The scoop of a grapple's tine is a rolled 8 mm shell that reaches up to 208 mm sideways past the wall of the tine's box. Scrap pressing on that wing tries to fold it back, so it needs a brace on its outside.

- Shell: outside radius 220 mm, its axis square to the wall.
- Wall: flat, 10 mm thick, standing on the shell's outside. Behind it an inner rib stands against the wall from the shell to 52 mm above it, with a tab in a slot through the wall from 12 to 38 mm. Beside the slot, a 10 mm hole through the wall vents the space under the brace into the box.
- Load: about 38 kN outward on the wing, 128 mm from the wall, when the cylinder forces it against a fixed object.
- Scrap must slide off the brace and not hook behind it.
- Outdoors; no open pocket may collect water and dirt.
- Two on each of four tines, 1,200 a year.

A flat rib would brace the wing, but scrap would hook on its edge. I fold a small roof instead: 5 mm S355, laser-cut and bent square on the brake with a 10 mm inside radius, ridge outward. Welded all round, it leaves no open pocket.

The ridge meets the wall some 70 mm above the shell, in front of the inner rib and beyond it. It falls at 26° and runs out on the shell about 130 mm from the wall, where the load acts. Each flank is 93 mm wide and narrows to a 7 mm edge. Its lower side is cut to a curve that follows the round shell.

As a rough check at the wall: 38 kN x 128 mm over a mean height of 35 mm is 139 kN, or 155 kN along the slope. On 1,030 mm² of section that is 150 MPa, against a yield of 355 MPa.

The wall is not the worst place, for farther out the roof gets lower and its section smaller. At 105 mm from the wall, 38 kN x 23 mm over a mean height of 10 mm is 87 kN, or 97 kN along the slope. On 300 mm² that is about 320 MPa, with nothing counted for the shell's own stiffness. It is still under the yield, but only by a tenth.

CAD program (build123d, mm):

```python
"""Gusset. Folded square about x; the ridge points up.
The origin is on the bend's axis, at the wall's face and 56 above the shell. As fitted, x runs away from the wall and falls at 26 degrees."""

from math import cos, radians, sin, sqrt, tan
from build123d import *

SHELL_R = 220
GUSSET_T = 5
GUSSET_R = 10
GUSSET_SLOPE = 26
GUSSET_RISE = 56
GUSSET_FLANK = 93


def polar(r, angle, centre=(0, 0)):
    return centre[0] + r * cos(radians(angle)), centre[1] + r * sin(radians(angle))


def gusset_ends(w):
    """Where a gusset's inner face, w down its flank, meets the wall and the shell, along the ridge."""
    slope, out, wide = radians(GUSSET_SLOPE), (GUSSET_R - w) / sqrt(2), (GUSSET_R + w) / sqrt(2)
    return -out * tan(slope), (SHELL_R + GUSSET_RISE + out * cos(slope) - sqrt(SHELL_R**2 - wide**2)) / sin(slope)


def gusset_flank():
    """A flank's corners: x along the ridge, y down from the bend."""
    (plate, shell), (_, middle), (plate_end, shell_end) = (gusset_ends(w) for w in (0, GUSSET_FLANK / 2, GUSSET_FLANK))
    return (plate, 0), (plate_end, GUSSET_FLANK), (shell_end, GUSSET_FLANK), (middle, GUSSET_FLANK / 2), (shell, 0)


def band(centre, r, t, arc):
    """Section of a plate of thickness t that is rolled to the outside radius r."""
    with BuildSketch() as section:
        with BuildLine():
            outer, inner = (CenterArc(centre, radius, arc[0], arc[1] - arc[0]) for radius in (r, r - t))
            Line(outer @ 0, inner @ 0)
            Line(outer @ 1, inner @ 1)
        make_face()
    return section.sketch


plate, plate_end, shell_end, middle, shell = gusset_flank()
with BuildPart() as gusset:
    with BuildSketch(Plane.YZ.offset(plate[0])):
        add(band((0, 0), GUSSET_R + GUSSET_T, GUSSET_T, (135, 45)))
    extrude(amount=shell[0] - plate[0])
    with BuildSketch(Plane((0, *polar(GUSSET_R, 45)), x_dir=(1, 0, 0), z_dir=(0, 1, 1))):
        with BuildLine():
            Polyline(shell, plate, plate_end, shell_end)
            ThreePointArc(shell_end, middle, shell)
        make_face()
    flank = extrude(amount=GUSSET_T, dir=(0, 1, 1))
    mirror(flank, Plane.XZ)

result = gusset.part
```
